- Two small motors lie end to end in an open pocket. This part keeps both in their seats.
- Datum: the motors' common axis at the middle of the pair; x along it, u across the pocket, v out of it.
- Motor cans: 12 mm round, from x = 2.4 to 17.4 on each side.
- End lids at x = ±19.2, 1.1 thick. Each has a 1.7 x 5 screw on the line u = 2.9, v = 7.6.
- The case leaves a 4 mm wide slot round that line at both ends.
- Ribs of the outer shell back the part up at x = ±15.9.
- Load: in a 0.5 m fall each motor pushes outward with about 23 N.
- Laid in by hand before the lids. 100,000 a year.

One bar across both motors saves a second piece and its handling. It is a 3.9 mm round bar, 38.4 mm long, on the line of the lid screws, moulded in ABS.

A heel 3.5 mm wide reaches down to the cans. Its underside is hollowed to their 6 mm radius, so it lies on them along their length.

Each end has a 1.35 mm pilot hole, 4.6 mm deep, with a wider mouth. The screw enters 3.9 mm, so it never bottoms. Side pins in the mould form the holes.

Bar and heel together would be a thick lump that sinks, so a slot 1.4 mm wide and 27 mm long hollows the outer side. It stops short of the holes and of the shell's ribs.

In a fall the middle bends by 23 × (15.9 - 9.9) = 138 N mm. The slotted section has a modulus of about 5 mm³, so it sees some 28 MPa. ABS yields near 40, and a fall test must confirm it.

The model, in build123d:

```python
"""Motor clamp. A bar whose heel lies on both cans and keeps them in their seats; the lids' front screws go into its ends.

The origin is the middle of the wheels' axle. The motors' axis lies at y = -13.07, z = -0.77; u and v are y and z turned by 40 degrees about x.
"""

import math
from build123d import *

def tan(degrees):
    return math.tan(math.radians(degrees))


def polar(radius, angle, about=(0, 0)):
    return about[0] + radius * math.cos(math.radians(angle)), about[1] + radius * math.sin(math.radians(angle))


SIDES = (1, -1)  # left, right
DRAFT = 0.6  # ribs, bosses and bores
PLAY = 0.1
RIB = 0.9
MODULE = 0.4
CENTRE_PLAY = 0.05
STAGES = ((9, 27), (9, 27), (11, 28))  # pinion and wheel, from the motor on
CENTRES = [MODULE * (a + b) / 2 + CENTRE_PLAY for a, b in STAGES]
STAGE_ANGLES = (220, 212, 100)  # from each wheel toward its pinion
SECOND_AT = polar(CENTRES[2], STAGE_ANGLES[2])
FIRST_AT = polar(CENTRES[1], STAGE_ANGLES[1], SECOND_AT)
MOTOR_AT = polar(CENTRES[0], STAGE_ANGLES[0], FIRST_AT)
MOTOR_D = 12
MOTOR_X = 17.4
MOTOR_TURN = STAGE_ANGLES[0] - 180  # a flat faces the first gear, and the motor drops in square to their line of centres
CASE_X = 19.2
CLAMP_AT, CLAMP_HEEL = (2.9, 7.6), 5  # from the motor's axis: toward the first gear, and out of the pocket
CLAMP_SLOT, CLAMP_PILOT_L = 1.4, 4.6  # the slot that hollows it, and its screw holes
CASE_SCREWS = ((6.7, 4.6), polar(CLAMP_AT[1], MOTOR_TURN + 90, polar(CLAMP_AT[0], MOTOR_TURN, MOTOR_AT)))  # into the case, and into the clamp
SCREW_LUG_D = 3.9
LID_T = 1.1
SMALL_PILOT = 1.35


def along_x(at, d, start, end, draft=0.0):
    """A round pin along x through (y, z): d across at its start, it narrows by the draft toward its end."""
    way = 1 if end > start else -1
    plane = Plane((start, *at), x_dir=(0, 1, 0), z_dir=(way, 0, 0))
    length = abs(end - start)
    return Solid.make_cone(d / 2, d / 2 - length * tan(draft), length, plane) if draft else Solid.make_cylinder(d / 2, length, plane)


def rib(start, end, z_tip, z_root, thick=RIB, draft=DRAFT):
    """A straight rib between two points (x, y), drafted from its tip to its root."""
    a, b = Vector(*start), Vector(*end)
    grow = 2 * abs(z_root - z_tip) * tan(draft)
    planes = [Plane((a + b) / 2 + Vector(0, 0, z), x_dir=b - a, z_dir=(0, 0, 1)) for z in (z_tip, z_root)]
    return Solid.make_loft([Wire.make_rect((b - a).length + g, thick + g, p) for p, g in zip(planes, (0, grow))], ruled=True)


BULKHEAD_X = MOTOR_X + PLAY
POCKET_WAY = (0, *polar(1, MOTOR_TURN + 90))
POCKET = Plane((0, *MOTOR_AT), x_dir=(1, 0, 0), z_dir=POCKET_WAY)  # x along the motors, y toward the first gears, z out of the pocket

at, (across, high), end, slot = CASE_SCREWS[1], CLAMP_AT, BULKHEAD_X - 2 * PLAY, CASE_X - CLAMP_PILOT_L - LID_T
with BuildPart() as clamp:
    add(along_x(at, SCREW_LUG_D, -CASE_X, CASE_X))
    add(POCKET * rib((-end, across), (end, across), CLAMP_HEEL, high, SCREW_LUG_D - 0.4))
    add(along_x(MOTOR_AT, MOTOR_D, -CASE_X, CASE_X), mode=Mode.SUBTRACT)
    add(POCKET * rib((-slot, across), (slot, across), high - CLAMP_SLOT / 2, high + SCREW_LUG_D, CLAMP_SLOT), mode=Mode.SUBTRACT)
    for s in SIDES:
        add(along_x(at, SMALL_PILOT, s * CASE_X, s * (CASE_X - CLAMP_PILOT_L), DRAFT), mode=Mode.SUBTRACT)
        add(along_x(at, SMALL_PILOT + 0.5, s * CASE_X, s * (CASE_X - 0.5), 30), mode=Mode.SUBTRACT)

result = clamp.part
```
